A drone's flight controller has to be shielded from the motors' vibration. It rides on two plates with rubber dampers between them. The same part serves as the lower plate and, turned over, as the upper one: 10,000 a year.

Positions are from the plate's centre.

- Dampers: four, at (±35, ±19). Each snaps into a 6 mm hole in a 1.5 mm sheet and keeps the plates 7 mm apart.
- Lower use: fixed to a flat deck by 2.2 mm tapping screws from below, at (±30.5, ±29), which reach 4.9 mm past the deck. Two battery straps, 20 mm wide and 1.2 mm thick, cross the deck under it at x = ±18.
- Upper use: carries the controller, 70 x 45 mm and 32 g, on a foam tape of 52 x 32 x 1 mm. It must sit square to the craft.

One shape for both places means one mould, so every feature on the outer face has to work both ways up. ABS is stiff enough for a 32 g load, takes tapping screws and moulds without undercuts here.

The sheet is 1.5 mm, as the dampers need, and 84 x 52 mm, with ears for the posts and its sides cut in between the fixing points. Four posts, 4.5 mm high and 5.5 mm thick with 1.8 mm pilot holes, stand on the deck. A shallow dish, 56 x 36 mm and 2 mm deep, stiffens the middle. Below, it clears the straps by 1.3 mm.

Turned over, the dish becomes the seat for the tape. Fences at the ends and fins beside the posts rise 1.5 mm past the case's underside and hold it square with 0.15 mm of play on each side: 0.1 mm at their foot, and 0.05 mm from their draft.

The part in FreeCAD (millimetres):

```python
"""Damper tray. Used twice, back to back. Below, its posts are screwed to the deck; above, the dish carries the flight controller between the fins and fences."""

import math

import FreeCAD as App
import Part
from FreeCAD import Vector

POCKET_DRAFT = 1
TRAY, TRAY_T, TRAY_DISH, TRAY_RISE = (84, 52), 1.5, (56, 36), 2
POST_AT = (30.5, 29)
POST_D = 5.5
POST_H = 4.5
POST_PILOT = 1.8
FENCE_L, FENCE_T, FENCE_PLAY = 12, 1.2, 0.1
DAMPER_AT = (35, 19)
DAMPER_NECK = 6
PILOT = (70, 45, 14)
UP = Vector(0, 0, 1)


def four(x, y):
    return [(x, y), (-x, y), (-x, -y), (x, -y)]


def rounded_rectangle(length, width, radius, z=0):
    centres = four(length / 2 - radius, width / 2 - radius)
    arcs = [
        Part.makeCircle(radius, Vector(x, y, z), UP, 90 * i, 90 * i + 90)
        for i, (x, y) in enumerate(centres)
    ]
    edges = []
    for arc, following in zip(arcs, arcs[1:] + arcs[:1]):
        start = arc.valueAt(arc.LastParameter)
        end = following.valueAt(following.FirstParameter)
        edges += [arc, Part.makeLine(start, end)]
    return Part.Wire(edges)


def slot(x, y, separation, width):
    """Upright slot, centred on x, y."""
    r = width / 2
    low, high = y - separation / 2, y + separation / 2
    return Part.Wire([
        Part.makeCircle(r, Vector(x, high, 0), UP, 0, 180),
        Part.makeLine(Vector(x - r, high, 0), Vector(x - r, low, 0)),
        Part.makeCircle(r, Vector(x, low, 0), UP, 180, 360),
        Part.makeLine(Vector(x + r, low, 0), Vector(x + r, high, 0)),
    ])


def dish(inset, z):
    """Rounded block that narrows downwards from z."""
    length, width, radius = TRAY_DISH[0] - 2 * inset, TRAY_DISH[1] - 2 * inset, 5 - inset
    d = TRAY_RISE * math.tan(math.radians(5))
    top = rounded_rectangle(length, width, radius, z)
    bottom = rounded_rectangle(length - 2 * d, width - 2 * d, radius - d, z - TRAY_RISE)
    return Part.makeLoft([top, bottom], True, True)


def fence(x, y, length, width):
    """Drafted fence below the tray, centred on x, y."""
    d = POST_H * math.tan(math.radians(POCKET_DRAFT))
    wires = []
    for inset, z in ((0, 0), (d, -POST_H)):
        points = [
            Vector(x + dx, y + dy, z)
            for dx, dy in four(length / 2 - inset, width / 2 - inset)
        ]
        wires.append(Part.makePolygon(points + points[:1]))
    return Part.makeLoft(wires, True, True)


end, flank = PILOT[0] / 2 + FENCE_PLAY, PILOT[1] / 2 + FENCE_PLAY

# Tray with waisted sides and ends
tray = Part.Face(rounded_rectangle(*TRAY, 7)).extrude(Vector(0, 0, TRAY_T))
waists = []
for angle in (0, 180):
    for radius, centre in (
        (52, Vector(0, TRAY[1] / 2 + 48, 0)),
        (13, Vector(TRAY[0] / 2 + 9, 0, 0)),
    ):
        waist = Part.makeCylinder(radius, TRAY_T, centre)
        waists.append(waist.rotated(Vector(0, 0, 0), UP, angle))
tray = tray.cut(waists)

# Lugs over the posts
lugs = [
    Part.Face(slot(x, y, POST_D, POST_D + 1)).extrude(Vector(0, 0, TRAY_T))
    for x, y in four(POST_AT[0], POST_AT[1] - POST_D / 2)
]
tray = tray.fuse(lugs).removeSplitter()

# Damper holes
tray = tray.cut([
    Part.makeCylinder(DAMPER_NECK / 2, TRAY_T, Vector(x, y, 0))
    for x, y in four(*DAMPER_AT)
])

# Dish
tray = tray.fuse(dish(0, 0)).removeSplitter()
tray = tray.cut(dish(TRAY_T, TRAY_T))

# Fins, fences and posts
fences = [
    fence(x, y, FENCE_T, POST_AT[1] - flank)
    for x, y in four(POST_AT[0], (flank + POST_AT[1]) / 2)
]
fences += [fence(x, 0, FENCE_T, FENCE_L) for x in (-end - FENCE_T / 2, end + FENCE_T / 2)]
posts = [
    Part.makeCone(POST_D / 2 - 0.1, POST_D / 2, POST_H, Vector(x, y, -POST_H))
    for x, y in four(*POST_AT)
]
tray = tray.fuse(fences + posts).removeSplitter()

# Pilot holes
tray = tray.cut([
    Part.makeCylinder(POST_PILOT / 2, POST_H + TRAY_T, Vector(x, y, -POST_H))
    for x, y in four(*POST_AT)
])

result = tray.removeSplitter()
Part.show(result)
```
